- Top of a penguin robot's head: the face must read as a penguin across a room, and the piece lifts off to reach the electronics.
- Datum: floor under the axle's middle; y rearward, z up; mm.
- Neck ring below: seam at z 102, outline 77 wide, round behind and squarer at the cheeks. Its locating lip is 72.5 wide and 3 high.
- Two posts on the ring, faces at x ±36.4, take 3.5 mm screws at z 106.5; heads 7.6.
- The ring's lower half-beak is about 47 wide at the face, with its tip at y −53; this piece carries the upper half.
- Leads inside arch up to z 117.
- Robot no taller than 165.
- Handled by children, indoors; 200 a year.

The face decides the height. The crown stands at z 148, far above the leads at 117, which leaves room for oval eyes of 14 x 19.5 mm centred at z 122. They stand 1 mm proud and are part of the shell, so a child cannot pick them off.

The wall is 2 mm. Its rim slips over the ring's lip with 0.25 mm of clearance, and two side screws hold it. Inside, the wall lies 0.1 mm from the posts, so the screws pull it against something solid instead of bending it in.

PLA is filament-printed with the rim down. The beak is widest near the seam, so its upper half narrows as it grows and needs no support. Only the flat underside of the crown does, and there the marks stay hidden.

The part in FreeCAD (millimetres):

```python
"""Dome."""

import math
import FreeCAD as App
import Part
from FreeCAD import Vector

WALL = 2
BODY_TOP = 88
HEAD_R = 38.5
MOUTH = 102  # seam between jaw ring and dome
HEAD_TOP = 148
FULL_SIDE, FULL_FRONT, FULL_BACK = 4, 1.9, 6  # how late the dome turns in: 2 is an ellipse
CHEEK, CROWN = 3, 2  # how square the face is at the mouth and at the top: 2 is round
BEAK_ROWS = [(-28, 27.5, 89, 117, 3.5, 4), (-32.5, 25.5, 88.3, 115.5, 3.5, 4.5), (-37, 22.5, 89, 113, 3.5, 5), (-41.5, 18.3, 91, 110, 3.5, 5), (-46, 13.5, 93.5, 107, 3.3, 4),
             (-49.5, 9.5, 95.5, 104.5, 3, 3.2), (-52, 5.5, 97.3, 103, 2.4, 2.6), (-53, 2.2, 99, 101.4, 2, 2)]  # y, half width, bottom, top, squareness below and above
BEAK_BLEND = 3
EYE_W, EYE_H, EYE_FULL, EYE_PROUD, EYE_ROUND = 14, 19.5, 2.5, 1, 0.8
EYE_Z, EYE_ANGLE, EYE_TILT = 122, 34, 4
SHELL_HEAD_D = 7.6
SHELL_CLEAR = 3.8
SPOT = 0.2  # depth of the flat seat under a head
HEAD_SCREW_Z = 106.5


def level(z):
    return App.Placement(Vector(0, 0, z), App.Rotation())


def radial(angle, r, z):
    """The plane that faces outward at radius r and height z; the angle runs from +x, and the plane's y points up."""
    c, s = math.cos(math.radians(angle)), math.sin(math.radians(angle))
    return App.Placement(Vector(r * c, r * s, z), App.Rotation(Vector(-s, c, 0), Vector(0, 0, 1), Vector(c, s, 0), "ZXY"))


def oval(plane, half, below, above, n_below, n_above):
    """A smooth closed section, half wide to each side and reaching below and above its middle; n is 2 for an ellipse and more for a squarer one."""
    points = []
    for k in range(40):
        u, v = -math.sin(k * math.pi / 20), math.cos(k * math.pi / 20)
        reach, n = (above, n_above) if v > 0 else (below, n_below)
        swell = (abs(u) ** n + abs(v) ** n) ** (-1 / n)
        points.append(plane.multVec(Vector(half * swell * u, reach * swell * v, 0)))
    curve = Part.BSplineCurve()
    curve.interpolate(Points=points, PeriodicFlag=True, Parameters=[float(k) for k in range(41)])
    return Part.Wire([curve.toShape()])


def dome_section(z, inset=0):
    rise = (z - MOUTH) / (HEAD_TOP - inset - MOUTH)
    side, front, back = ((HEAD_R - inset) * math.sqrt(1 - rise ** full) for full in (FULL_SIDE, FULL_FRONT, FULL_BACK))
    return oval(level(z), side, front, back, CHEEK + (CROWN - CHEEK) * rise, 2)


def dome_form(inset):
    """The head above the mouth, without beak and eyes, drawn in by inset."""
    sections = [dome_section(MOUTH + (HEAD_TOP - inset - MOUTH) * math.sin(math.radians(a)), inset) for a in range(0, 89, 4)]
    return Part.makeLoft(sections, True, False, False, 8)


def beak_form():
    upright = App.Rotation(Vector(1, 0, 0), Vector(0, 0, 1), Vector(0, -1, 0), "ZXY")
    sections = [oval(App.Placement(Vector(0, y, (low + high) / 2), upright), half, (high - low) / 2, (high - low) / 2, *square)
                for y, half, low, high, *square in BEAK_ROWS]
    return Part.makeLoft(sections, True, False, False, 8)


def beak_root(head):
    """The edges along which a half of the beak leaves the face."""
    return [e for e in head.Edges if BEAK_ROWS[3][0] < e.CenterOfMass.y < BEAK_ROWS[0][0] and e.CenterOfMass.z > MOUTH + 0.1
            and any(abs(v.Z - MOUTH) < 0.01 and abs(v.X) > EYE_W for v in e.Vertexes)]


def eye_form():
    """The left eye: an oval pad with a soft rim."""
    gaze = radial(EYE_ANGLE - 90, HEAD_R * 0.65, EYE_Z)
    out = gaze.Rotation.multVec(Vector(0, 0, 1))
    tilted = gaze * App.Placement(Vector(0, 0, 0), App.Rotation(Vector(0, 0, 1), EYE_TILT))
    pad = Part.Face(oval(tilted, EYE_W / 2, EYE_H / 2, EYE_H / 2, EYE_FULL, EYE_FULL)).extrude(out * (HEAD_R / 2))
    eye = pad.common(dome_form(-EYE_PROUD))
    front = max(eye.Faces, key=lambda f: f.CenterOfMass.dot(out))
    return eye.makeFillet(EYE_ROUND, front.Edges)


SEATS = {"right": radial(180, HEAD_R - SPOT, HEAD_SCREW_Z), "left": radial(0, HEAD_R - SPOT, HEAD_SCREW_Z)}

# the head runs on below the mouth until the beak is joined, so that one cut makes the whole seam face
dome = dome_form(0)
seam = min(dome.Faces, key=lambda f: f.CenterOfMass.z)
dome = dome.fuse(seam.extrude(Vector(0, 0, BODY_TOP - MOUTH)))
dome = dome.fuse(beak_form())
dome = dome.common(Part.makeBox(200, 200, 100, Vector(-100, -100, MOUTH)))
dome = dome.makeFillet(BEAK_BLEND, beak_root(dome))

eye = eye_form()
dome = dome.fuse(eye).fuse(eye.mirror(Vector(0, 0, 0), Vector(1, 0, 0)))
dome = dome.cut(dome_form(WALL))

for seat in (SEATS["right"], SEATS["left"]):
    out = seat.Rotation.multVec(Vector(0, 0, 1))
    dome = dome.cut(Part.makeCylinder(SHELL_HEAD_D / 2 + SPOT, 1, seat.Base, out))
    dome = dome.cut(Part.makeCylinder(SHELL_CLEAR / 2, WALL + 1, seat.Base, out * -1))

result = dome
Part.show(result)
```
